Two timing gears at the back of a model engine need a housing that keeps fingers out, with a flat lid behind. Measure x to the right and z up from the crank's axis, and depth backwards from the engine's rear plate. The pinion, 15.4 mm over its teeth, is at (0, 0); the wheel, 29.4 mm, at (15, 14.7). Both sets of teeth lie 13.6 to 17.6 mm deep. Their hubs, 10 and 8 mm across, point forwards, with M2 set screws 4.5 and 9 mm in front of the teeth that must stay reachable. M2 threads for fixing are at (8, 17) and (19.5, 5.3), in the crankcase beyond clearance holes through the 3 mm rear plate, and hidden by the wheel as seen from the back. A Hall sensor bolts to the front at (31.3, 4.5) with an M2 bolt and reads a magnet in the wheel's front face, so nothing magnetic may lie between. 300 a year.

The sensor has to read through the housing, which rules out steel. I mill it from C360 brass: pocket and outline from behind, then the front down to two posts.

The 2 mm floor starts 11 mm behind the engine plate. That keeps both set screws outside and leaves 0.6 mm to the teeth. The pockets clear the tooth tips by 0.8 mm all round, inside walls of at least 2.1 mm, and the rim stands 0.9 mm behind the teeth for the lid.

Two 5.8 mm posts reach forwards to the engine plate, and their screws go on through its 3 mm to the fixing threads. Their screws lie under the wheel, so the heads sink into 4.2 mm counterbores and finish 1 mm below the floor. Four round lugs outside the pockets take M2 bolts for the lid, and one of them also holds the sensor. The hub holes have 0.4 mm of clearance all round.

The model, in CadQuery:

```python
"""Gear guard.

x runs right and y up from the crank's axis, seen from the front, so y here is the brief's z.
z runs forwards from the floor's front face, 11 mm behind the engine plate.
SUMP_Y (the plate's rear face), GUARD_Y and GUARD_SEAT count backwards from the cylinder's axis.
"""

from math import cos, radians, sin, sqrt
import cadquery as cq

CLEAR = {1.6: 1.8, 2: 2.2, 2.5: 2.7, 3: 3.4}
SUMP_Y = 16
PLATE_SCREWS = [(-19.5, 5.3), (-8, 17), (8, 17), (19.5, 5.3)]
GEAR_M = 0.7
PINION_TEETH = 20
WHEEL_TEETH = 40
CAM_X = 15
CAM_Z = sqrt((GEAR_M * (PINION_TEETH + WHEEL_TEETH) / 2) ** 2 - CAM_X**2)
GUARD_Y = 27
GUARD_H = 7.5
GUARD_FLOOR = 2
GUARD_R = 18
GUARD_SEAT = 26
PINION_HUB_D = 10
WHEEL_HUB_D = 8


def polar(length, angle):
    return length * cos(radians(angle)), length * sin(radians(angle))


PINION = (PINION_TEETH, PINION_HUB_D)
WHEEL = (WHEEL_TEETH, WHEEL_HUB_D)
GUARD_LUGS = [*[(CAM_X + x, CAM_Z + z) for x, z in (polar(GUARD_R + 1.2, angle) for angle in (-32, 24, 130))], polar(11.8, 225)]
GUARD_POSTS = PLATE_SCREWS[2:]


def guard_blank():
    base = cq.Workplane("XY", origin=(0, 0, -GUARD_H))
    blank = base.circle(10.6).extrude(GUARD_H)
    blank = blank.union(base.moveTo(CAM_X, CAM_Z).circle(GUARD_R).extrude(GUARD_H))
    blank = blank.union(base.pushPoints(GUARD_LUGS).circle(2.6).extrude(GUARD_H))
    return blank.edges("|Z").fillet(1.7)


guard = guard_blank()
bottom = cq.Workplane("XY", origin=(0, 0, -GUARD_H))
for (x, z), (teeth, hub_d) in (((0, 0), PINION), ((CAM_X, CAM_Z), WHEEL)):
    pocket_d = GEAR_M * (teeth + 2) + 1.6
    guard = guard.cut(bottom.moveTo(x, z).circle(pocket_d / 2).extrude(GUARD_H - GUARD_FLOOR))
    guard = guard.cut(bottom.moveTo(x, z).circle((hub_d + 0.8) / 2).extrude(GUARD_H))

guard = guard.union(cq.Workplane("XY").pushPoints(GUARD_POSTS).circle(5.8 / 2).extrude(GUARD_Y - SUMP_Y))

guard = guard.cut(bottom.pushPoints(GUARD_LUGS).circle(CLEAR[2] / 2).extrude(GUARD_H))
guard = guard.cut(
    cq.Workplane("XY", origin=(0, 0, -GUARD_FLOOR))
    .pushPoints(GUARD_POSTS)
    .circle(4.2 / 2)
    .extrude(GUARD_FLOOR + GUARD_Y - GUARD_SEAT)
)
guard = guard.cut(
    cq.Workplane("XY", origin=(0, 0, GUARD_Y - GUARD_SEAT))
    .pushPoints(GUARD_POSTS)
    .circle(CLEAR[2] / 2)
    .extrude(GUARD_SEAT - SUMP_Y)
)

result = guard
```
